- Meters paint in a spray gun and lets air past it into the cap.
- Datum: floor of the head's air chamber, z = 0, forward.
- Head: M8×1 hole with a 45° seat, Ø9 at z 0. Paint arrives through the hole and must not meet the air here.
- Chamber: Ø16.5 to z 4. A 1 mm washer follows, then the cap, which must be centred: Ø16.5 from z 5 to 8, Ø12.5 to 15.5, narrowing to Ø4 from 18 to 20, then the outlet.
- Needle: Ø3 with a 20° taper down to Ø0.4. It shuts at z 15 under 9 N and draws back 3 mm.
- Air: up to 160 l/min at 3.5 bar. Dropping 0.2 to 0.3 bar on the way into the cap pushes the paint up from its cup.
- Removed for washing with an ordinary spanner; thinners. 20,000 a year.

One brass turning does four jobs here: seal, meter, centre the cap and throttle the air. C360 stands thinners and cuts cleanly.

- **Seal:** a 45° cone behind the shoulder meets the head's seat metal to metal, so no rubber touches paint.
- **Metering:** a 4.5 mm bore ends in a 1.3 mm orifice. The needle shuts on its rear edge at z 15. The taper reaches 2.55 mm beyond that edge, so the 3 mm stroke clears it.
- **Centring:** a flange of 16.4 mm, 2 mm thick, fits the cap's 16.5 mm bore.
- **Throttling:** four 1.5 mm holes in the flange give 7.1 mm². Some air also slips round the flange, so at 160 l/min I estimate 0.2 to 0.3 bar across it, to be tested.

The front narrows to 2.2 mm and ends inside the cap's 4 mm passage, with 0.9 mm of air gap round its tip. An 8 mm hexagon, milled after turning, takes the spanner.

The model, in OpenSCAD:

```openscad
// Nozzle.

$fn = 96;

point = 0.3;
nozzle_thread = [8, 1];
chamber_d = 16.5;
nozzle_seat = 0.5;
jet_r = 6.6;
nozzle_l = 18.5;
nozzle_stud = 10;
nozzle_af = 8;
nozzle_bore = 4.5;
orifice_d = 1.3;
flange_z = 5;
flange_t = 2;
jet_d = 1.5;
jet_count = 4;

thread_d = nozzle_thread[0];
pitch = nozzle_thread[1];
root = thread_d - 1.4 * pitch;
relief = -nozzle_seat - 2;

hex_z = flange_z + flange_t;
bore_z = 14;
orifice_z = bore_z + point * (nozzle_bore - orifice_d);

// Outlines as [diameter, z]; the male thread has its relief and chamfer
nozzle_outside = [
    [root, -nozzle_stud], [thread_d, 0.7 * pitch - nozzle_stud],
    [thread_d, relief], [root, relief], [root, -nozzle_seat],
    [thread_d, -nozzle_seat], [10.5, 1.25 - nozzle_seat], [10.5, flange_z],
    [chamber_d - 0.1, flange_z], [chamber_d - 0.1, hex_z - 0.3],
    [chamber_d - 0.7, hex_z], [9, hex_z], [9, nozzle_l - 6], [2.2, nozzle_l]
];
nozzle_inside = [
    [nozzle_bore, -nozzle_stud], [nozzle_bore, bore_z],
    [orifice_d, orifice_z], [orifice_d, nozzle_l]
];

module nozzle() {
    rotate_extrude()
        polygon([
            for (p = nozzle_outside) [p[0] / 2, p[1]],
            for (i = [len(nozzle_inside) - 1 : -1 : 0])
                [nozzle_inside[i][0] / 2, nozzle_inside[i][1]]
        ]);
}

module around_hexagon() {
    translate([0, 0, hex_z])
        linear_extrude(nozzle_l)
            difference() {
                circle(d = chamber_d);
                circle(d = nozzle_af / cos(30), $fn = 6);
            }
}

module jets() {
    for (i = [0 : jet_count - 1])
        rotate([0, 0, i * 360 / jet_count])
            translate([jet_r, 0, flange_z - 1])
                cylinder(d = jet_d, h = flange_t + 2);
}

difference() {
    nozzle();
    around_hexagon();
    jets();
}
```
